On a fan-driven toy car this piece stands across the deck and holds the motor. Heights are from the deck's top face, on the car's centre line.

- Deck: 2.5 thick, with a slot 12.8 long across the car and 2.45 wide.
- A lengthwise brace, 2.5 thick and 15 tall, crosses at the centre line. It is solid up to 7.5; above that it has a 2.45 slot for this piece.
- Motor: axis lengthwise at 38. Its can is 20 across its round sides, with flats 15 apart above and below. It goes in from the car's front end, shaft first, by hand, before this piece is set on the deck, and must neither turn nor slide.
- A 55 mm fan on the shaft draws its air past this piece.
- Stall torque 3.5 N mm. In a wall hit the motor pushes forward with 16 N.
- No screws or glue. 50,000 a year.

The motor's flats are the obvious thing to grip. I laser cut the post from 2.5 mm plywood with a window 14.8 high, 0.2 tight over the flats, which also stops the can turning. Across the round sides the window is 20.3, so the head can spring as the motor goes in.

The head has a radius of 15.5, which leaves 5.3 of wood beside the window, and is cut flat at 51. Below it the flanks draw in to a waist about 17 wide, to leave the fan's intake open, then spread to a 26 mm foot.

A slot from below, up to 7.5, laps the post over the brace and splits its 13 mm tab in two. The wall hit bends the post most at the brace's top: 16 x 23 = 368 N mm over 18.5 x 2.5²/6 gives 19 MPa. That and the hold of the press fits need a crash test.

The model, in CadQuery:

```python
"""Post. Its shoulders lie on y = 0."""

import math

import cadquery as cq

PLY = 2.5
FACE_GRIP = 0.05
SLOT = PLY - FACE_GRIP
TAB_LEAD = 0.4  # lead-in on the corners of tabs, so that they enter their tight slots
DECK_TOP = 34
POST_HEAD_R, POST_H, POST_FOOT, POST_TAB = 15.5, 51, 26, 13
POST_TAPER, POST_WAIST_R = 14, 13  # the flanks lean in from the foot and blend into the head
WINDOW_GRIP = 0.2  # the window is this much lower than the motor's can over its flats; the can's rounded nose leads it in
WINDOW_PLAY = 0.3  # and this much wider than its round sides, so that the post's head can spring
GUSSET_H = 15
LAP_Z = GUSSET_H / 2
MOTOR_Z = 72
MOTOR_D = 20
MOTOR_FLATS = 15


def both_flanks(points):
    """A closed outline from one flank and its mirror image about x."""
    return [(x, -y) for x, y in points] + points[::-1]


def tab(width, depth=PLY, lead=TAB_LEAD):
    """A tab that hangs from y = 0; its ends taper over the length lead."""
    outline = both_flanks([(0, width / 2), (depth - lead, width / 2), (depth, width / 2 - TAB_LEAD)])
    return cq.Workplane("XY").polyline(outline).close().extrude(PLY).rotate((0, 0, 0), (0, 0, 1), -90)


axis = MOTOR_Z - DECK_TOP
neck = POST_FOOT / 2 - axis * math.tan(math.radians(POST_TAPER))

window = (
    cq.Workplane("XY")
    .center(0, axis)
    .circle((MOTOR_D + WINDOW_PLAY) / 2)
    .extrude(PLY)
    .intersect(cq.Workplane("XY").center(0, axis).rect(2 * MOTOR_D, MOTOR_FLATS - WINDOW_GRIP).extrude(PLY))
)

# half lap for the gusset
lap_h = LAP_Z + PLY
lap = cq.Workplane("XY").center(0, LAP_Z - lap_h / 2).rect(SLOT, lap_h).extrude(PLY)

post = (
    cq.Workplane("XY")
    .polyline([(-POST_FOOT / 2, 0), (POST_FOOT / 2, 0), (neck, axis), (-neck, axis)])
    .close()
    .extrude(PLY)
    .union(cq.Workplane("XY").center(0, axis).circle(POST_HEAD_R).extrude(PLY))
    .intersect(cq.Workplane("XY").center(0, POST_H / 2).rect(2 * MOTOR_D, POST_H).extrude(PLY))
    .edges("|Z")
    .edges(cq.selectors.BoxSelector((-POST_HEAD_R, GUSSET_H, 0), (POST_HEAD_R, axis - POST_HEAD_R / 2, PLY)))
    .fillet(POST_WAIST_R)
    .union(tab(POST_TAB))
    .cut(window)
    .cut(lap)
)

result = post
```
